A window cleaning robot needs a dark cover on its white deck that hides an infrared receiver and frames two status lamps. Take the centre of the deck's half-round end as datum, with y toward the tip. The deck is flat out to radius 44 mm there. The receiver looks out through a 12 x 12 mm opening centred at (5, 0). Two round lamp guides, 3.6 mm across, end 0.1 mm above the deck at (±11, 20). A row of 1.8 mm sound holes at y = 41 must stay open. A round tower, 43 mm in radius at its foot, stands centred at y = -75. The cover may be let into the deck by up to 0.6 mm. It gets wiped with damp cloths, and 60,000 are needed a year.

The cover has to pass infrared, look dark and lie flat, which suits an infrared-passing polycarbonate film with adhesive on its back. A steel-rule die cuts the whole outline and both holes in one stroke.

The film is 0.5 mm thick with its adhesive, so it lies flush in a recess of that depth and a cloth doesn't catch its edge. Its outer edge is an arc of 38 mm radius about the datum. That follows the deck's round end, stays on the flat and stops about 2 mm short of the sound holes. The edge toward the tower is a hollow arc of 88 mm radius, at least 19 mm from the tower's foot. Its two corners are rounded to 2 mm, since sharp corners of a film lift first.

The lamp holes are 3.8 mm across, which leaves 0.1 mm round each guide. The receiver's opening needs no hole, because the film covers it.

The part in CadQuery (millimetres):

```python
"""Indicator panel.

The origin lies on the tower's axis, at the back of the film; the brief's datum is at y = 75.
"""

import math
import cadquery as cq

PAD_Y = 75  # tower's axis to the centre of the deck's round end
FILM = 0.5
PANEL_R, PANEL_WAIST_Y, PANEL_WAIST_R, PANEL_CORNER = 38, 62.5, 88, 2
LAMPS = [(-11, 95), (11, 95)]
LAMP_D = 3.6


def make_panel():
    corner_y = PANEL_WAIST_Y - PANEL_WAIST_R + math.sqrt(PANEL_WAIST_R**2 - PANEL_R**2)
    return (
        cq.Workplane("XY")
        .moveTo(-PANEL_R, corner_y)
        .threePointArc((0, PANEL_WAIST_Y), (PANEL_R, corner_y))
        .lineTo(PANEL_R, PAD_Y)
        .threePointArc((0, PAD_Y + PANEL_R), (-PANEL_R, PAD_Y))
        .close()
        .extrude(FILM)
        .edges("|Z")
        .edges("<Y")
        .fillet(PANEL_CORNER)
        .faces(">Z")
        .workplane(origin=(0, 0, 0))
        .pushPoints(LAMPS)
        .hole(LAMP_D + 0.2)
    )


result = make_panel()
```
